A bought electro-hydraulic brake unit must stand on the floor of a robot chassis. It is lowered in from above with its hoses off, then bolted. Design its support.

The datum is the axis of the unit's master cylinder, in its flat mounting face.
- The cylinder is 40 mm in diameter and projects 115 mm backward through the support.
- Two M8 threads in the mounting face lie level with the axis, 36 mm to each side. The bolts enter from behind.
- The top of a 30 mm wide steel cross tube is 107 mm below the axis. The support stands there for good.
- The unit weighs 4.8 kg, with its centre of mass about 30 mm above the axis and 50 mm ahead of the mounting face. Allow 3 g fore and aft.
- One per chassis, 100 a year.

Because the unit comes down from above, a closed hole round the cylinder would block it. The support is therefore a flat upright plate with a U-shaped notch, open at the top. Its 21 mm radius leaves 1 mm round the cylinder.

The plate is 104 mm wide and reaches from the tube to 20 mm above the axis, which leaves material round both 9 mm bolt holes.

Fore-and-aft shaking decides the thickness. At 3 g the unit pulls with 141 N, 137 mm above the weld: 19 N m. Its own weight, 47 N about 50 mm ahead of the plate, adds 2.4 N m. Across 104 × 5 mm that gives about 50 MPa, comfortable for S235.

Laser cutting makes the whole outline and both holes, with no bend. The upper corners are rounded, tumbling takes off the sharp edges, and the plate is painted after welding.

The part in build123d (millimetres):

```python
"""Brake bracket, drawn lying on its rear face: +Y is up and +Z is forward.

The origin is on the cylinder's axis in the rear face; the unit's mounting face is at z = 5.
"""

from build123d import *

CLEAR = {3: 3.4, 4: 4.5, 5: 5.5, 6: 6.6, 8: 9, 10: 10.5, 12: 12.5, 14: 14.5}  # holes for screws, ISO 273 up to M10, closer above
TUBE = 30
CAGE_H = 255
TOP = 580
BOTTOM = TOP - CAGE_H
FLOOR = BOTTOM + TUBE
LUG_T = 5
BRAKE_AT = (250, -70, 462)
BRAKE_BOLT_Y = 36
MASTER_D = 40


def outline(corners, plane=Plane.XY):
    """A closed sketch through corners (x, y), rounded where a corner is (x, y, radius)."""
    with BuildSketch(plane) as sketch:
        Polygon(*[corner[:2] for corner in corners], align=None)
        for x, y, radius in (corner for corner in corners if len(corner) == 3):
            fillet(sketch.vertices().sort_by_distance((x, y, 0))[0], radius)
    return sketch.sketch


half, notch, rise = BRAKE_BOLT_Y + 16, MASTER_D / 2 + 1, 20
with BuildPart() as bracket:
    extrude(outline([(-half, FLOOR - BRAKE_AT[2]), (half, FLOOR - BRAKE_AT[2]), (half, rise, 8), (notch, rise, 3), (notch, 0), (-notch, 0), (-notch, rise, 3), (-half, rise, 8)]), LUG_T)
    Hole(notch)
    with Locations((BRAKE_BOLT_Y, 0), (-BRAKE_BOLT_Y, 0)):
        Hole(CLEAR[8] / 2)

result = bracket.part
```
